On a laser cutter's carriage a vertical base plate carrying the cutting head's lift, about 17 kg with its centre 60 mm ahead, hangs on the front edge of a 20 mm thick horizontal aluminium plate, and a brace at each side must keep the two square when the gantry brakes at 18 m/s². The horizontal plate reaches 219 mm back from the joint, the base rises 135 mm above it, and between the drive's mounting and the side cover each brace has 29 mm of width, or 17 mm beside a sensor box 183 to 203 mm behind the joint. The side cover and a bellows frame are also held on the brace, 21 and 206 mm behind the joint and 12 mm up; 600 are needed a year.

Stiffness decides this part. Weight gives about 10 N m, and 310 N of braking acting some 50 mm off the plate gives 16 N m, so each brace sees 13 N m. Across a screw hole 9.4 x 25 mm of its foot remains, with a modulus of 980 mm³, which makes 13 MPa.

I mill it from 16 mm 6061 plate. The foot runs 217 mm back, and the front rises to 100 mm, where two M6 screws from the base enter it 35 and 80 mm up.

Two M6 screws go down through the foot behind the slope, so that a key reaches them from straight above. A 15 mm radius eases the inner corner.

The M5 threads for the side cover go right through the 16 mm thickness. The same piece therefore fits left and right.

The model, in CadQuery:

```python
"""Gusset. x = 0 is the middle of its thickness; the joint with the base lies at y = 676, with the foot running back toward -y, and the horizontal plate's top at z = 930."""

import cadquery as cq

BLOCK = {25: (40, 5.5, 48, 84, 58, 35, 6, 8), 15: (28, 4.3, 34, 61.4, 39.4, 26, 4, 5)}
PLATE_T = 20
BEAM_Z1 = 870
HOOD_Y0 = 459
CAR_Z0 = BEAM_Z1 + BLOCK[25][0]
CAR_Z1 = CAR_Z0 + PLATE_T
BASE_Y0 = 676
BASE_Y1 = 692
GUSSET_T = 16

CLEAR = {3: 3.4, 4: 4.5, 4.2: 5, 5: 5.5, 6: 6.6, 8: 9, 10: 11}

TOE_Z = CAR_Z1 + 25

GUSSET_SCREWS = (
    cq.Workplane("XY", origin=(0, 0, CAR_Z1))
    .pushPoints([(0, 520), (0, 560)])
    .circle(CLEAR[6] / 2)
    .extrude(TOE_Z - CAR_Z1)
)
BASE_SCREWS = (
    cq.Workplane("XZ", origin=(0, BASE_Y0, 0))
    .pushPoints([(0, 965), (0, 1010)])
    .circle(6 / 2)
    .extrude(30 - (BASE_Y1 - BASE_Y0) + 2.5)
)
SIDE_SCREWS = (
    cq.Workplane("YZ")
    .pushPoints([(470, 942), (655, 942)])
    .circle(5 / 2)
    .extrude(GUSSET_T / 2, both=True)
)

result = (
    cq.Workplane("YZ")
    .polyline([(HOOD_Y0, CAR_Z1), (BASE_Y0, CAR_Z1), (BASE_Y0, 1030), (645, 1030), (580, TOE_Z), (HOOD_Y0, TOE_Z)])
    .close()
    .extrude(GUSSET_T / 2, both=True)
    .edges("|X")
    .edges(cq.selectors.NearestToPointSelector((0, 580, TOE_Z)))
    .fillet(15)
    .cut(GUSSET_SCREWS)
    .cut(BASE_SCREWS)
    .cut(SIDE_SCREWS)
)
```
